- A nylon battery box on a drone is screwed to the deck through an ear at each end, and comes off for every charge. This part takes the screw's force in place of the ear.
- Heights are from the deck's upper face.
- Ear: from 0.5 to 10.5 mm, with a 9.5 mm hole.
- Screw: M4 x 20 cap screw, tightened with 1.5 N m into a lock nut whose thread ends 6.3 mm below the deck's upper face. The nut is pressed from below into a 7.5 mm hole, which is open at that face.
- The undone screw must stay with the box, and be free to rise until its tip is level with the deck's face. A nylon washer, 6.5 x 0.5 mm, grips its thread for this, from 0.5 mm up.
- Outdoors. 400 a year.

Nylon creeps under a tight screw, so a metal sleeve runs from the screw's head to the deck. At 1.5 N m the screw pulls with about 1.5 / (0.2 x 0.004) = 1.9 kN. The sleeve's thinnest ring, 9 mm outside and 7 inside, has 25 mm² and sees 75 MPa, which 6061 bears easily. Its foot stands round the nut's 7.5 mm hole, so only 19 mm² of it touches the deck, at 97 MPa. The deck is 6061 too, and bears that as well.

Its body is 10.5 mm long, and a 13 mm flange, 1.5 mm thick, lies on the ear and holds it down. It is bonded in the 9.5 mm hole. In all it is 12 mm high, so the 20 mm screw reaches 8 mm below the deck's face and passes right through the nut.

The same 8 mm must be free for backing out. The bore is therefore 7 mm wide for the first 9 mm: the washer rises from 1 to 9 mm, and the tip comes level with the deck. There the bore narrows to 4.5 mm and stops the washer. Nothing holds the screw up: with the box off it can drop until its head meets the flange, and its tip then stands out 8 mm. When the box is set down again, the nut pushes the screw back up.

It is turned from bar, with every surface round one axis.

CAD program (build123d, mm):

```python
"""Ear sleeve. Bonded into the box's ear, which its flange holds down. The screw clamps it to the deck with 1.5 N m, and backs out of its nut within the keeper's room"""

from build123d import *

M4_CLEAR = 4.5
BOX_EAR = (16, 16, 10.5)
EAR_SLEEVE_D = 9
EAR_FLANGE = (13, 1.5)
EAR_SLEEVE_H = BOX_EAR[2] + EAR_FLANGE[1]
KEEPER_ROOM = (7, 9)


def section(*points):
    """Half the section of a round piece, from (diameter, z) corners."""
    with BuildSketch(Plane.XZ) as half:
        Polygon(*[(d / 2, z) for d, z in points], align=None)
    return half.sketch


(flange, _), (room, depth), ear = EAR_FLANGE, KEEPER_ROOM, BOX_EAR[2]
with BuildPart() as sleeve:
    revolve(section((room, 0), (EAR_SLEEVE_D, 0), (EAR_SLEEVE_D, ear), (flange, ear), (flange, EAR_SLEEVE_H), (M4_CLEAR, EAR_SLEEVE_H), (M4_CLEAR, depth), (room, depth)))

result = sleeve.part
```
